Needed: the deeper half of a split rim for a 3.00-4 tyre with an inner tube. Heights are from the wheel's middle plane, positive toward this half's open side.
- Tyre: wired beads on a 100 mm seat. The bead's outer side is at +27.5 mm, with a 2 mm heel radius. The sidewall leans outward under load and must not meet a sharp edge.
- Other half: its flat web meets this one at −8 mm.
- Hub: 40 mm tube, which centres the part.
- Bolts: five M6 on a 76 mm circle, with flanged nuts 14.2 mm across on this half.
- Valve: 8 mm stem, leaving the tyre radially at +3 mm and then bending outward.
- Air at 2.5 bar spreads the halves with 3.7 kN; the wheel carries 2,205 N at worst.
- Wet and salty use, 50,000 a year.

A round pressing in 1.8 mm S235 gives web, seat and flange in one piece. The web has a 40.2 mm hub hole and five 6.6 mm bolt holes.

The wall rises from the web as a 98 mm well, then steps out to the 100 mm seat. The step is only 1 mm because of the nuts: they reach a radius of 45.1 mm and the web is flat to 45.7, so a well 2 mm smaller would put them on the bend.

The flange rises, then rolls away from the tyre on a 6 mm radius to 128 mm across, and its cut edge points along the axle. A leaning sidewall meets the smooth roll first.

The 9 mm valve hole sits midway between two bolts, clear of the web's bend. The part is drawn twice, restruck for its tight radii, trimmed and pierced; a cam punch makes the valve hole. Then it is zinc plated.

The model, in FreeCAD:

```python
"""Valve rim. The deep half, with the valve's hole between two bolts."""

from math import copysign, radians, sin, tan
import FreeCAD as App
import Part
from FreeCAD import Vector

BEAD_D, RIM_W = 100, 55  # the standard seat of a 4 inch tyre, and the width between the flanges
HEEL_R = 2  # the corner between seat and flange
VALVE_HOLE = 9
VALVE_Z = 3
RIM_D, RIM_DEPTH, ROLL_R = 128, 36, 6  # the flange rolls away from the tyre on this radius, and its edge points along the axle
RIM_BEND = 1.5
RIM_T = 1.8  # the air spreads the halves with 3.7 kN, and the load overhangs the deep one's web
SPLIT = 8  # the halves meet off the middle; the far one is deep and takes the valve
WELL_D, STEP_Z, STEP_SLOPE = 98, 16, 30  # the step lies below the seat, clear of the bead; the bolts keep it shallow
RIM_BOLTS, BOLT_CIRCLE, RIM_HOLE = 5, 76, 6.6
HUB_HOLE = 40.2
WELL_R, SEAT_R, EDGE_R, FLANGE_Z = (WELL_D - RIM_T) / 2, (BEAD_D - RIM_T) / 2, (RIM_D - RIM_T) / 2, (RIM_W + RIM_T) / 2
RIM_LINE = [(WELL_R, STEP_Z - (SEAT_R - WELL_R) / tan(radians(STEP_SLOPE))), (SEAT_R, STEP_Z), (SEAT_R, FLANGE_Z),
            (EDGE_R, FLANGE_Z), (EDGE_R, RIM_DEPTH)]
RIM_RADII = 3 * [RIM_BEND + RIM_T / 2] + [HEEL_R + RIM_T / 2, ROLL_R - RIM_T / 2]


def rounded_face(outline):
    """Inside a closed outline of corners and their radii; the first corner is sharp."""
    first = outline[0][0]
    here = first
    edges = []
    for (a, _), (p, r), (b, _) in zip(outline, outline[1:], outline[2:] + outline[:1]):
        if r == 0:
            edges.append(Part.LineSegment(here, p).toShape())
            here = p
            continue
        u, v = (a - p).normalize(), (b - p).normalize()
        half = u.getAngle(v) / 2
        start, end = p + u * (r / tan(half)), p + v * (r / tan(half))
        middle = p + (u + v).normalize() * (r / sin(half) - r)
        edges.append(Part.LineSegment(here, start).toShape())
        edges.append(Part.Arc(start, middle, end).toShape())
        here = end
    edges.append(Part.LineSegment(here, first).toShape())
    return Part.Face(Part.Wire(edges))


def band(line, radii, thickness):
    """A bent sheet seen from its edge."""
    points = [Vector(x, 0, z) for x, z in line]
    normals = [Vector(a.z - b.z, 0, b.x - a.x).normalize() for a, b in zip(points, points[1:])]
    sides = []
    for offset in (-thickness / 2, thickness / 2):
        side = []
        for p, r, m, n in zip(points, [0, *radii, 0], normals[:1] + normals, normals + normals[-1:]):
            corner = p + (m + n) * (offset / (1 + m.dot(n)))
            if r > 0:
                r -= copysign(offset, offset * n.cross(m).y)
            side.append((corner, r))
        sides.append(side)
    return rounded_face(sides[0] + sides[1][::-1])


def wheel_pressing(section):
    """Round, with the holes for hub and bolts."""
    bottom = Vector(0, 0, -RIM_DEPTH)
    holes = [Part.makeCylinder(HUB_HOLE / 2, 2 * RIM_DEPTH, bottom)]
    bolt_hole = Part.makeCylinder(RIM_HOLE / 2, 2 * RIM_DEPTH, bottom + Vector(BOLT_CIRCLE / 2, 0, 0))
    for i in range(RIM_BOLTS):
        holes.append(bolt_hole.rotated(Vector(0, 0, 0), Vector(0, 0, 1), i * 360 / RIM_BOLTS))
    return section.revolve(Vector(0, 0, 0), Vector(0, 0, 1), 360).cut(holes)


def rim_section(web, line=RIM_LINE, radii=RIM_RADII):
    """Of a half whose web lies at that height."""
    return band([(0, web + RIM_T / 2), (WELL_R, web + RIM_T / 2), *line], radii, RIM_T)


valve_hole = Part.makeCylinder(
    VALVE_HOLE / 2, BEAD_D / 2, Vector(-BOLT_CIRCLE / 2, 0, VALVE_Z), Vector(-1, 0, 0)
)

result = wheel_pressing(rim_section(-SPLIT)).cut(valve_hole)
Part.show(result)
```
